Posts keep the two plates of a drone's hub apart where no arm block does so. Each frame has four, so the year's need is 2,000.

Take the middle of the post's axis as datum. The plates' inner faces are at ±15 mm, and each plate is 2 mm thick. An M3 x 8 screw comes through each plate on the axis. Two of the posts also carry a slip-on plastic sleeve with a 5.5 mm bore, which must slide on by hand. The posts see only the screws' pull, light side loads from strapped batteries, and vibration. The frame has to be light, and the threads must survive repeated opening of the hub.

The sleeve's bore sets the diameter. A 5 mm post leaves 0.5 mm of play to slide on, and still has 1 mm of metal round an M3 thread. Aluminium 6061-T6 holds the thread through repeated opening; a plastic post of this size would wear sooner.

It is sawn from bar and faced to 30 mm, to match the plates' gap. Each end is drilled 8.5 mm deep and tapped 7 mm. The screw passes 2 mm of plate and enters 6 mm, so it pulls tight before it runs out of thread. The middle 13 mm stays solid. Chamfers of 0.3 mm at both ends take off the burr and lead the sleeve on.

The part in build123d (millimetres):

```python
"""Standoff."""

from build123d import *

PLATE_GAP = 30
M3 = 3
M3_CORE = 2.5
THREAD_DEPTH, CORE_DEPTH = 7, 8.5  # blind M3 holes
EDGE_BREAK = 0.3
STANDOFF_D = 5
UP = (Align.CENTER, Align.CENTER, Align.MIN)
DOWN = (Align.CENTER, Align.CENTER, Align.MAX)


def blind_threads(z, places, d=M3, depth=THREAD_DEPTH, core=M3_CORE, core_depth=CORE_DEPTH):
    """Blind tapped holes from the face at height z toward the middle."""
    way = DOWN if z > 0 else UP
    with BuildPart() as holes:
        with Locations(*[(x, y, z) for x, y in places]):
            Cylinder(d / 2, depth, align=way)
            Cylinder(core / 2, core_depth, align=way)
    return holes.part


threads = [blind_threads(z, [(0, 0)]) for z in (PLATE_GAP / 2, -PLATE_GAP / 2)]
with BuildPart() as standoff:
    Cylinder(STANDOFF_D / 2, PLATE_GAP)
    chamfer(standoff.edges().filter_by(GeomType.CIRCLE), EDGE_BREAK)
    add(threads, mode=Mode.SUBTRACT)

result = standoff.part
```
